A robot's swinging track arm has two side plates 38 mm apart, with a rubber belt running round a pulley and an idler between them. This part joins the plates and backs up one straight run of the belt. 320 a year.

Datum: the pulley's axis; x along the run, y out toward the belt.
- Plates: M4 screws from both sides at x 71, 104, 137 and 170, y 53.5.
- Two slide rails, one along each plate, 10 mm wide. Their undersides lie at y 74.5 from x 50 to 179, and their end eyes are screwed on with M3 at x 45 and 184, y 71.
- Belt lugs, 12 mm wide, pass between the rails and reach in to y 75.5, or to y 75 when a load presses the belt onto the rails.
- Pulley radius 78. Idler radius 46, centred at (228, 32), or at (215, 30) when slackened.

The whole laden robot, 470 N, may rest on one run, in mud and grit.

I mill this from acetal. It is light, does not rust, and a lug that touches it slides over it. The load is modest: 470 N over eight screws is about 60 N each. The worst case is the robot resting on an edge at the pulley end of the rails, at x 45: the two screws at that end then take about 220 N each. With 11 mm of M4 screw in the acetal that is about 5 MPa, and acetal yields near 65 MPa.

The body is 38 mm wide, so it sets the distance between the plates. Its flat top at y 74.5 supports the rails and leaves 1 mm under the passing lugs, or 0.5 mm when a load presses the belt onto the rails. At both ends it narrows to 18 mm, so that the rails' eyes sit beside it and screw into its sides.

The ends follow their neighbours. The slanted one clears the pulley by 1.4 mm, and the other clears the slackened idler by about 0.5 mm.

Three bays cut away what carries little. They leave a roof just over 4 mm thick and 8 mm pillars round the M4 screws. The threads are 13 mm deep from each side, because acetal threads need length. A three-cornered window lightens the pulley end.

The model, in FreeCAD:

```python
"""Slide carrier. Spaces the plates and carries two slide rails, between which the belt's lugs pass; X runs along the belt from the pulley's axis."""

import math
import FreeCAD as App
import Part
from FreeCAD import Vector

PULLEY_R = 78
PLATE_GAP = 38
EDGE_SCREWS, EDGE_LINE = (71, 104, 137, 170), 53.5
SLIDE_X, SLIDE_HALF, SLIDE_TOP, SLIDE_T, SLIDE_W, SLIDE_EYE, SLIDE_EYE_Y = 114.5, 74, PULLEY_R - 0.5, 3, 10, 9, 71
PITCH = {2.5: 0.45, 3: 0.5, 4: 0.7, 5: 0.8, 6: 1, 10: 1.5, 12: 1.5}
Z = Vector(0, 0, 1)
BOTH = (-1, 1)


def outline(corners, radius=0):
    """A polygon; a third number rounds that corner."""
    points = [Vector(corner[0], corner[1], 0) for corner in corners]
    arcs = []
    for i, corner in enumerate(corners):
        size = corner[2] if len(corner) > 2 else radius
        point = points[i]
        to_last = (points[i - 1] - point).normalize()
        to_next = (points[(i + 1) % len(points)] - point).normalize()
        half_angle = to_last.getAngle(to_next) / 2
        inward = (to_last + to_next).normalize()
        length = size / math.tan(half_angle)
        middle = point + inward * (size / math.sin(half_angle) - size)
        arcs.append((point + to_last * length, middle, point + to_next * length))
    edges = []
    for i, arc in enumerate(arcs):
        edges.append(Part.LineSegment(arcs[i - 1][2], arc[0]).toShape())
        edges.append(Part.Arc(*arc).toShape())
    return Part.Face(Part.Wire(edges))


def pad(width, height, radius, spot):
    x, y = spot
    w, h = width / 2, height / 2
    return outline([(x - w, y - h), (x + w, y - h), (x + w, y + h), (x - w, y + h)], radius)


def extrude_both(face, amount):
    return face.translated(Z * -amount).extrude(Z * (2 * amount))


def holes(spots, out, d, depth):
    """Holes whose mouths lie at the spots and look along `out`."""
    return [Part.makeCylinder(d / 2, depth, Vector(*spot), out * -1) for spot in spots]


def tapped(spots, out, d, depth, pitches=3):
    """Blind threads, drilled some pitches deeper."""
    return holes(spots, out, d, depth) + holes(spots, out, d - PITCH[d], depth + pitches * PITCH[d])


SLIDE_SCREWS = [(e * (SLIDE_HALF - SLIDE_EYE / 2), SLIDE_EYE_Y) for e in BOTH]

top, foot, first, last = SLIDE_TOP - SLIDE_T, EDGE_LINE - 4, SLIDE_X - SLIDE_HALF + 1, SLIDE_X + SLIDE_HALF - 1
bays = [(a + b) / 2 for a, b in zip(EDGE_SCREWS, EDGE_SCREWS[1:])]

side = outline([(first, top, 2), (first, top - 6.5, 3), (EDGE_SCREWS[0] - 4, foot, 4), (EDGE_SCREWS[-1] + 4, foot, 3.9), (EDGE_SCREWS[-1] + 4, 58, 8), (last, top - 6, 2.5), (last, top, 2)])
for x in bays:
    side = side.cut(pad(28, 12.5, 4.2, (x, 64)))
    side = side.cut(pad(25, 20, 1, (x, 52)))
side = side.cut(outline([(47.5, 69), (68.5, 55), (68.5, 70.2)], radius=2.7))
middle = side.common(pad(2 * (SLIDE_HALF - SLIDE_EYE) - 0.4, 40, 3.2, (SLIDE_X, top - 20)))

piece = extrude_both(side, PLATE_GAP / 2 - SLIDE_W).fuse(extrude_both(middle, PLATE_GAP / 2)).removeSplitter()

for tool in holes([(SLIDE_X + x, y, PLATE_GAP / 2) for x, y in SLIDE_SCREWS], Z, 3, PLATE_GAP):
    piece = piece.cut(tool)
for out in BOTH:
    for tool in tapped([(x, EDGE_LINE, out * PLATE_GAP / 2) for x in EDGE_SCREWS], Z * out, 4, 13):
        piece = piece.cut(tool)

result = piece.removeSplitter()
Part.show(result)
```
